The foot of an upright robot arm carries the first joint and hides the supply wiring, under up to 390 N m of tilting moment in an emergency stop. Measured up the joint's axis from the foot face, the joint unit stands in a 114 mm bore from 152.5 mm down to 93 mm, has eight M5 threads and a 4 mm dowel on a 103 mm circle in its lower end, and is wired through a 92 mm opening. Below it hang a circuit board, on two M3 standoffs, and the earth core of the supply, on an M4 screw, all on the same 103 mm circle. The plate underneath offers four M8 threads and two 6 mm dowels, 4 mm proud, all on a 145 mm circle. An M20 cable socket looks out sideways at 33 mm and needs room for a 25 mm socket wrench, an earth lead must be attached outside, the inside must stay open to repair from below yet close to IP65, and 1,000 are needed a year.

The wiring room is wider than its mouth: 145 mm across inside the foot, against 114 mm at the bottom. No steel core could be drawn out, so I cast the base in A356 in a permanent die with a sand core, and machine the seats.

The column flares to a 165 mm foot. In a tilt, two screws stand 134 mm from the far edge and take 390 / 0.134 / 2 = 1.5 kN each, which suits M8. They sit in open scallops on 9 mm of metal, so a key reaches them from above.

An 8 mm deck carries the joint unit. Its screws go in from below, before the foot is closed. Between them the deck has two M3 threads for the board's standoffs and an M4 thread for the earth core. The underside has a recess, a step round the mouth for an O-ring and eight M3 threads for a cover. The socket gets a 37 mm spot face for the wrench. A small scallop at the back has an M4 thread for the earth lead.

CAD program (CadQuery, mm):

```python
"""Base."""

import math
import cadquery as cq

BASE_H = 155  # foot to the middle of the light ring that lies on top of the base
GAP = 2.5  # the base ends this far below that
BIG_R, BIG_SEAM, BIG_BORE, BIG_DEPTH, BIG_HOLE, BIG_PCD, BIG_SCREW, BIG_WALL = 62, 70, 114, 62, 92, 103, 5, 6.2
SEAT_SCREWS = 8
SEAT_CLOCK = 22.5  # degrees from the cable socket's side to the first of them
SEAT_PIN = 4
SEAT_PIN_WAY = 33.75
PIN_BOSS_L = 8
LEAD_IN = 0.5
CLEAR = {2.5: 2.9, 3: 3.4, 4: 4.5, 5: 5.5, 6: 6.6, 8: 9}  # ISO 273 medium
PITCH = {2.5: 0.45, 3: 0.5, 4: 0.7, 5: 0.8, 6: 1, 8: 1.25}
STOCK = 1.5  # on cast faces that are machined
FIT = 0.03
BOND = 0.05
CORD, SQUEEZE, GROOVE_W = 1.5, 0.2, 2  # the cover's O-ring, and the width of its step, which is open to the mouth
FOOT_R, FOOT_H, FOOT_T, FOOT_PCD, FOOT_SCREW, SCALLOP_D = 82.5, 4, 9, 145, 8, 15
SCALLOP_MOUTH = 10  # blunts the lips of a scallop
MARK_D = 7  # the notch in the foot that shows the front
EARTH_SCALLOP, EARTH_R, EARTH_SCREW = 11, 77, 4  # the small scallop at the back, with a thread in its floor for an earth lead
FLARE = ((FOOT_R - 0.1, FOOT_H), (76, 22), (67.5, 48), (63.8, 72), (63, 96))
BASE_WALL, BASE_MOUTH, BASE_CORED = 7, 114, 89
LID_D = 133
LID_PCD = 124
LID_SCREWS = 8
LID_SUNK = 2.2
LID_THREAD = 4
LID_SEAT, LID_GROOVE = LID_D + 0.6, (BASE_MOUTH + 2 * GROOVE_W, LID_SUNK + (1 - SQUEEZE) * CORD)
DOWEL_D = 6
DOWEL_L = 10
INLET_Z, INLET_X, INLET_FACE, INLET_THREAD = 33, 67, 37, 20  # the spot face takes a 25 mm socket wrench


def polar(r, angle):
    return r * math.cos(math.radians(angle)), r * math.sin(math.radians(angle))


def bolt_circle(pcd, count, start=0):
    return [polar(pcd / 2, start + 360 * k / count) for k in range(count)]


def chamfered(corners):
    """The (radius, z) points of a turned outline, given as (diameter, z) or (diameter, z, chamfer)."""
    spots = [cq.Vector(corner[0] / 2, corner[1]) for corner in corners]
    points = []
    for k, (corner, spot) in enumerate(zip(corners, spots)):
        if len(corner) > 2:
            ends = [spot + (spots[j % len(spots)] - spot).normalized() * corner[2] for j in (k - 1, k + 1)]
        else:
            ends = [spot]
        points += [(p.x, p.y) for p in ends]
    return points


def turned(corners):
    """The outline revolved about Z."""
    return cq.Workplane("XZ").polyline(chamfered(corners)).close().revolve(360, (0, 0, 0), (0, 1, 0))


def rods(spots, d, start, end):
    """Round bodies along Z, which are taken away as holes."""
    return cq.Workplane("XY", origin=(0, 0, start)).pushPoints(spots).circle(d / 2).extrude(end - start)


def inlet_rod(d, start, end):
    """A round body along the axis of the cable socket, measured from its spot face."""
    return cq.Workplane("YZ", origin=(INLET_X + start, 0, INLET_Z)).circle(d / 2).extrude(end - start)


def cone(x, y, z, r, top_r, height):
    return cq.Workplane(obj=cq.Solid.makeCone(r, top_r, height, cq.Vector(x, y, z)))


def tap_drill_depth(d, length):
    """How deep the drill goes for a blind thread of that length."""
    return length + 3.5 * PITCH[d]


def tapped(spot, d, face, length):
    """A blind tapped hole up along Z from a face."""
    drilled, core = tap_drill_depth(d, length), d - PITCH[d]
    outline = [(0, 0), (d, 0), (d, length), (core, length), (core, drilled), (0, drilled + core * 0.18)]
    return turned(outline).translate((*spot, face))


def seat_bore():
    """The bore for a drive, down from its ring, with its lead-in."""
    top, floor = BASE_H - GAP, BASE_H - BIG_DEPTH
    return turned([(0, top + 1), (BIG_BORE + 2 * (LEAD_IN + 1), top + 1), (BIG_BORE, top - LEAD_IN), (BIG_BORE, floor), (0, floor)])


FOOT_SPOTS, DOWEL_SPOTS = bolt_circle(FOOT_PCD, 4, 45), bolt_circle(FOOT_PCD, 2)
LID_SPOTS, POST_SPOTS = bolt_circle(LID_PCD, LID_SCREWS, 22.5), bolt_circle(BIG_PCD, 2, 90)
EARTH_SPOT, FOOT_EARTH_SPOT = (BIG_PCD / 2, 0), (0, EARTH_R)
BASE_DECK = BASE_H - BIG_SEAM


def base_skin():
    """The flared column with its scallops."""
    skin = (
        cq.Workplane("XZ")
        .moveTo(0, 0)
        .lineTo(FOOT_R, 0)
        .lineTo(*FLARE[0])
        .spline(FLARE[1:], tangents=[(-0.2, 1), (-1, 56.5)], includeCurrent=True)
        .lineTo(BIG_R, BASE_H - GAP)
        .lineTo(0, BASE_H - GAP)
        .close()
        .revolve(360, (0, 0, 0), (0, 1, 0))
    )
    mouths = (
        cq.Workplane("XY", origin=(0, 0, FOOT_T))
        .polarArray(FOOT_PCD / 2 + 10, 45, 360, 4)
        .rect(20, SCALLOP_MOUTH)
        .extrude(20, taper=-1)
    )
    skin = skin.cut(mouths)
    for x, y in FOOT_SPOTS:
        skin = skin.cut(cone(x, y, FOOT_T, SCALLOP_D / 2, SCALLOP_D / 2 + 0.6, 66))
    earth = (
        cq.Workplane("XY", origin=(0, EARTH_R + 10, FOOT_H + 1))
        .slot2D(20 + EARTH_SCALLOP, EARTH_SCALLOP, 90)
        .extrude(45, taper=-1)
    )
    return skin.cut(earth).cut(cone(0, -FOOT_R - 1.5, FOOT_H, MARK_D / 2, MARK_D / 2 + 0.4, 14))


def base_room():
    """The cored room, with the deck, the backs of the scallops and the socket's pad left standing"""
    column, mouth, hole = 2 * (BIG_R - BIG_WALL), BASE_MOUTH - 2 * STOCK, BASE_CORED
    low, high, relief = BASE_DECK - STOCK, BASE_H - BIG_DEPTH + STOCK, BIG_BORE + 3
    outline = [(0, -10), (mouth, -10), (mouth, FOOT_T + 1), (2 * (FOOT_R - 2 - BASE_WALL), FOOT_T + 1, 2), *((2 * (r - BASE_WALL - 0.2), z) for r, z in FLARE[1:4]),
               (2 * (FLARE[4][0] - BASE_WALL - 0.2), low, 1), (hole, low), (hole, high), (column, high), (column, high + 12), (relief, high + 17),
               (relief - 1, BASE_H - 13), (column, BASE_H - 8), (column, BASE_H + 10), (0, BASE_H + 10)]
    scallop_backs = (
        cq.Workplane("XY")
        .polarArray(FOOT_PCD / 2 + 10, 45, 360, 4)
        .slot2D(20 + SCALLOP_D + 10, SCALLOP_D + 10)
        .extrude(70)
    )
    earth_back = (
        cq.Workplane("XY", origin=(0, EARTH_R + 10, 0))
        .slot2D(20 + EARTH_SCALLOP + 10, EARTH_SCALLOP + 10, 90)
        .extrude(70)
    )
    return turned(outline).cut(scallop_backs).cut(earth_back).cut(inlet_rod(INLET_FACE + 6, -6, 20))


part = base_skin().cut(base_room()).cut(seat_bore())
part = part.cut(turned([(0, 0), (LID_SEAT, 0), (LID_SEAT, LID_SUNK), (LID_GROOVE[0], LID_SUNK), LID_GROOVE, (BASE_MOUTH, LID_GROOVE[1]),
                        (BASE_MOUTH, BASE_DECK), (BIG_HOLE, BASE_DECK), (BIG_HOLE, BASE_DECK + 12), (0, BASE_DECK + 12)]))

seat_floor = BASE_H - BIG_DEPTH
for spots, d in ((bolt_circle(BIG_PCD, SEAT_SCREWS, SEAT_CLOCK), CLEAR[BIG_SCREW]), (POST_SPOTS, 3), ([EARTH_SPOT], 4)):
    part = part.cut(rods(spots, d, BASE_DECK, seat_floor))

part = part.cut(rods(FOOT_SPOTS, CLEAR[FOOT_SCREW], 0, FOOT_T))
for spot in LID_SPOTS:
    part = part.cut(tapped(spot, 3, LID_SUNK, LID_THREAD))
part = part.cut(rods(DOWEL_SPOTS, DOWEL_D + BOND, 0, DOWEL_L / 2))
part = part.cut(rods([FOOT_EARTH_SPOT], EARTH_SCREW, 0, FOOT_H + 1))
part = part.cut(inlet_rod(INLET_FACE, 0, 20)).cut(inlet_rod(INLET_THREAD, -9, 1))

# the dowel of the first drive's housing
pin_spot = polar(BIG_PCD / 2, 90 + SEAT_PIN_WAY)
part = part.cut(rods([pin_spot], SEAT_PIN + FIT, seat_floor - PIN_BOSS_L - 1, seat_floor + 1))

result = part
```
